The upper and lower skins of each tail half meet edge to edge along the leading edge. They need a joint from inside that keeps rain out and stops the seam from opening.

Both skins are 1.2 mm polycarbonate. Measured from the boom's axis along the span, the inner end fitting reaches to 48 mm and the outer one begins at 644 mm. The leading edge between them is straight and swept by 11.6°; the chord falls from 267 to about 145 mm, and the skins' inner surfaces come as a file. The ribs stop 14 mm behind the edge. Air load on one tail half is 115 N at most. In the sun the skins reach 70 °C, in winter −20 °C. An aircraft has two such seams: 120 a year.

A strip folded round the inside of the nose ties both skins with one piece and covers the seam along almost its full length. I make it of polycarbonate, like the skins, so that heat moves all three alike and does not shear the glue.

It is vacuum-formed over the nose of the section, 0.8 mm thick. The skins carry the shape, and a thinner strip follows them more easily. It reaches 14 mm back, as far as the ribs allow, which gives each skin a bonding band about 19 mm wide round the curve at the inner end, and 17 mm at the outer. Its outside lies 0.2 mm inside the skins, for the glue.

The strip is 600 mm long along the edge, and so stays clear of both end fittings. It starts 52 mm from the boom's axis, 4 mm from the inner fitting, and on the swept edge it ends at 52 + 600 × cos 11.6° = 640 mm, 4 mm short of the outer one. Cut to the 588 mm that it covers of the span, it would end at 628 mm, and nothing would back the last 16 mm of seam against rain. A bead of the same glue closes the 4 mm of seam left at each end. It narrows with the section, from about 22 mm across its open side to about 14.5 mm. The section is symmetrical, so the same strip fits either half when turned over.

The model, in CadQuery:

```python
"""Tail lap.

x runs along the leading edge toward the outer fitting, y square to the chord and z ahead; the origin lies on the leading edge of the skins' inner surfaces, 52 mm along the span from the boom's axis.
"""

import math
import cadquery as cq

GLUE = 0.1  # bond line
LOWER = (((0, 0), (0, 0.027), (0.05, 0.048)), 0.17, 0.3, 0.0615)
SPIGOT = 18
LAP, LAP_T = 14, 0.8  # a strip inside each leading edge laps both skins
TAIL_CHORD = 277
TAIL_TAPER = 0.205
TAIL_THICK = 1.2
TAIL_SKIN_X = (32, 660)
START, END = TAIL_SKIN_X[0] + SPIGOT + 2, TAIL_SKIN_X[1] - SPIGOT - 2


def spaced(start, end, count, power=1):
    """Stations from start to end; a power over 1 crowds them at the start."""
    return [start + (end - start) * (k / count) ** power for k in range(count + 1)]


def bezier(points, t):
    """The point at t and the direction there."""
    while len(points) > 2:
        points = [(a[0] + (b[0] - a[0]) * t, a[1] + (b[1] - a[1]) * t) for a, b in zip(points, points[1:])]
    (y0, z0), (y1, z1) = points
    return (y0 + (y1 - y0) * t, z0 + (z1 - z0) * t), (y1 - y0, z1 - z0)


def nose_curve(profile, chord, thick):
    nose, helper, start, slope = profile
    return [((u - 1) * chord, v * thick * chord) for u, v in (*nose, *((u, slope * (1 - u)) for u in (helper, start)))]


def foil(x, out):
    """The nose of the section at x, closed behind. out: 0 is the skin's inner face."""
    control = nose_curve(LOWER, TAIL_CHORD - TAIL_TAPER * x, TAIL_THICK)
    points, ways = [], []
    steps = spaced(0, 1, 10, 1.3)
    for t in steps:
        (y, z), (dy, dz) = bezier(control, t)
        size = math.hypot(dy, dz)
        points.append((y - out * dz / size, z + out * dy / size))
        ways.append((dy * (len(control) - 1), dz * (len(control) - 1)))
    (y0, z0), (y1, z1) = ways[0], ways[-1]
    return (
        cq.Workplane("YZ", origin=(x, 0, 0))
        .spline(points, tangents=[(y0, z0), (y1, z1)], parameters=steps, scale=False)
        .lineTo(points[-1][0], -points[-1][1])
        .spline(
            [(y, -z) for y, z in reversed(points)],
            tangents=[(-y1, z1), (-y0, z0)],
            parameters=[1 - t for t in reversed(steps)],
            scale=False,
        )
        .wire()
        .val()
    )


def nose_room(out, beyond, back):
    """The room in the leading edge, as far back as the lap and so much more, and so far beyond its ends."""
    room = cq.Solid.makeLoft([foil(x, out) for x in (START - 16, END + 16)], True)
    # a place on the straight leading edge, with x along it and z ahead
    lead = cq.Plane(
        origin=(START, TAIL_TAPER * START - TAIL_CHORD, 0),
        xDir=(1, TAIL_TAPER, 0),
        normal=(TAIL_TAPER, -1, 0),
    )
    length = (END - START) * math.hypot(1, TAIL_TAPER)  # along the swept edge, which is longer than the span
    block = (
        cq.Workplane("XY")
        .box(length + 2 * beyond, 120, 60 + LAP + back, centered=False)
        .translate((-beyond, -60, -LAP - back))
    )
    return cq.Workplane(obj=room.moved(lead.location.inverse)).intersect(block)


result = nose_room(-2 * GLUE, 0, 0).cut(nose_room(-2 * GLUE - LAP_T, 5, 5))
```
